Two heating banks hang along the sides of a 200 °C oven, each with two 200 W quartz lamps lying lengthwise. One of these plates closes each end of a bank, joins its sheets and holds the lamps' 14 mm ends.

Take the upper lamp's axis as zero, with x away from the heated bed. The lower lamp is at x 21, 48 mm down. At one end of a bank, each lamp has an ear with an M3 hole 13 mm outward of its axis. The bank's 1 mm sheets end against the plate: a back wall at x 47, whose foot bends in from 65 mm down to x 27, 79 mm down, a reflector round the upper lamp, and a mask leaning from 12 mm inward, 34 mm down, to x 24, 79 mm down. A moving arm passes 86 mm below zero, and the oven wall is at x 64. The lamps' end seals need air. Lamps weigh 35 g each; 6,000 plates a year.

The load is trivial, so heat and joining decide. I use 304 stainless, 1.5 mm thick, which welds to the bank's thin sheets and needs no paint.

The outline follows those sheets: it stands 2 mm proud of the back wall, 2 to 3 mm proud of its foot and about 1.5 mm proud of the mask, which leaves an edge to weld along. Its rounded lowest corner is 82 mm down, 4 mm above the moving arm.

The lamp holes are 14.4 mm, so the tubes lie with 0.2 mm of play all round and can grow. Beside each, 13 mm outward, a 4.2 mm hole takes a pressed-in M3 nut for the lamp's ear. A window near the lower lamp and four 4 mm holes let air past the seals.

The plate is flat and has no handed features, so one laser-cut blank serves both ends of both banks. The ear holes simply stay empty at the end without ears.

CAD program (FreeCAD, mm):

```python
"""Lamp end plate. The upper lamp's axis, zero in the brief, is at x 131, z 124 here; z points up."""

import FreeCAD as App
import Part
from FreeCAD import Vector

PANEL_T = 1.5
LAMP_EAR = 13
LAMPS = [(131, 124), (152, 76)]
BANK_VENTS = [(163, 94), (131, 110), (131, 94), (136, 76)]
Y = Vector(0, 1, 0)
ALL = (-1200, 1200)  # right through


def prism(points, radius, span):
    """Extrudes a polygon with rounded corners, drawn in x, z, over a span of y."""
    corners = [Vector(x, span[0], z) for x, z in points]
    face = Part.Face(Part.makePolygon(corners + corners[:1]))
    solid = face.extrude(Y * (span[1] - span[0]))
    return solid.makeFillet(radius, [e for e in solid.Edges if e.BoundBox.YLength > PANEL_T / 2])


def bore(at, diameter):
    x, z = at
    return Part.makeCylinder(diameter / 2, ALL[1] - ALL[0], Vector(x, ALL[0], z), Y)


CLINCH_NUTS = {"Clinch nut M3": (3, 4.2, 6.3, 1.5)}  # thread, hole, body and height

plate = prism([(180, 185), (112, 185), (112, 97), (156, 41), (180, 57)], 3, (-PANEL_T / 2, PANEL_T / 2))
cuts = [prism([(154, 65), (172, 68), (172, 58), (157, 49)], 2, ALL)]  # window and holes air the lamps' seals
for at in BANK_VENTS:
    cuts.append(bore(at, 4))
for x, z in LAMPS:
    cuts.append(bore((x, z), 14.4))
    cuts.append(bore((x + LAMP_EAR, z), CLINCH_NUTS["Clinch nut M3"][1]))

result = plate.cut(cuts)
Part.show(result)
```
